- Passes the push of a clamp cam to a sliding tube, so that a sign stays at its height. Datum: the tube's axis.
- Tube: 9.4 mm across, cold-drawn aluminium, not to be marked.
- The pad sits in an opening 5.3 mm wide and 8.5 mm high along the tube.
- Room between tube and cam, once all play is taken up: 2.75 mm shut, 3.66 mm open, 2.55 mm in passing.
- Shut, it must hold 12 N along the tube: a resting hand, the sign and its card. Open, it must let go without help.
- Used a few times a week, left shut in between, indoors.
- 50,000 a year.

The pad has to grip, give and spring back, so it is an elastomer: injection-moulded TPU of 90 Shore A.

Its thickness follows from the cam's two positions. At 3.5 mm it is squeezed by 0.75 mm when shut, about a fifth of its thickness, and has 0.16 mm of room when open. The tube is then free without a return spring.

The face is hollowed to the tube's 4.7 mm radius, which spreads the push and spares the tube's surface. The block measures 5.2 × 8.4 mm, only 0.05 mm clear of the opening on each side. Closely shut in, it cannot bulge far and pushes harder, and the opening's edges take the load along the tube. The sides have 1° of draft from the flat back, where the mould parts.

The weak spot is lasting set, since the pad spends its life squeezed. The hold after long clamping has to be tested.

The model, in CadQuery:

```python
"""Pressure pad."""

import cadquery as cq

DRAFT = 1
INNER_D = 9.4
SLOT_W = 5.3
WINDOW_H = 8.5
PAD_T, PAD_PLAY = 3.5, 0.1  # squeezed 0.75 once tube and pin have taken up their play

# the shut cam squeezes it against the inner tube
outline = (
    cq.Sketch()
    .rect(WINDOW_H - PAD_PLAY, SLOT_W - PAD_PLAY)
    .vertices()
    .fillet(0.5)
)
pad = (
    cq.Workplane("ZY", origin=(INNER_D / 2 + PAD_T, 0, 0))
    .placeSketch(outline)
    .extrude(2 * PAD_T, taper=DRAFT)
    .cut(cq.Workplane("XY").cylinder(WINDOW_H, INNER_D / 2))
)

result = pad
```
